- Cools one network chip on a server's front port board: 11 W, 22 x 22 mm, top face 2 mm above the board.
- Datum: the chip's centre; x across the server, y rearward.
- Two sprung push pins hold the cooler down through 3 mm board holes at (-20, 9) and (20, -9). Each has a 2.8 mm shank, a 5.2 mm spring and 12 N of force.
- The springs bear on the cooler 4.5 mm above the board.
- Air flows along y, at up to 30 °C from the room.
- A fan wall stands 17.8 mm behind the centre.
- Chip case no hotter than 90 °C.
- Quantity: 2,000 a year.

Eleven watts from a small chip needs surface more than mass. I use fourteen fins, 14 mm high and 30 mm long, lying along the airflow. Their sides add up to 14 x 2 x 14 x 30 = 11,760 mm². With an assumed 25 W/m²K, that is a rise of about 37 °C over the local air, to be tested on the board.

The fins are 0.5 mm thick at 2.2 mm pitch, too fine for an ordinary extrusion. Skiving cuts them up from a solid copper pad, so no joint lies between fin and base, and it needs no die at 2,000 a year.

The base is 48 x 30 x 2.5 mm. Its thickness puts the springs' seat at the required height. The fins cover only the middle 29 mm, which leaves a bare ear at each end for a 3 mm pin hole and its spring. Behind the chip's centre the base reaches 15 mm, clear of the fan wall.

The model, in FreeCAD:

```python
"""Chip sink."""

import FreeCAD as App
import Part
from FreeCAD import Vector

SKIVE_W = 30
SKIVE_BASE = 2.5
SKIVE_H = 14
SKIVE_FIN = 0.5
SKIVE_PITCH = 2.2
SKIVE_COUNT = 14
SINK_L, SINK_HOLES, PUSH_PIN_D = 48, [(-20, 9), (20, -9)], 3

base = Part.makeBox(SINK_L, SKIVE_W, SKIVE_BASE, Vector(-SINK_L / 2, -SKIVE_W / 2, 0))
for x, y in SINK_HOLES:
    base = base.cut(Part.makeCylinder(PUSH_PIN_D / 2, SKIVE_BASE + 2, Vector(x, y, -1)))

fins = []
for i in range(SKIVE_COUNT):
    x = (i - (SKIVE_COUNT - 1) / 2) * SKIVE_PITCH
    corner = Vector(x - SKIVE_FIN / 2, -SKIVE_W / 2, SKIVE_BASE)
    fins.append(Part.makeBox(SKIVE_FIN, SKIVE_W, SKIVE_H, corner))

result = base.multiFuse(fins).removeSplitter()
Part.show(result)
```
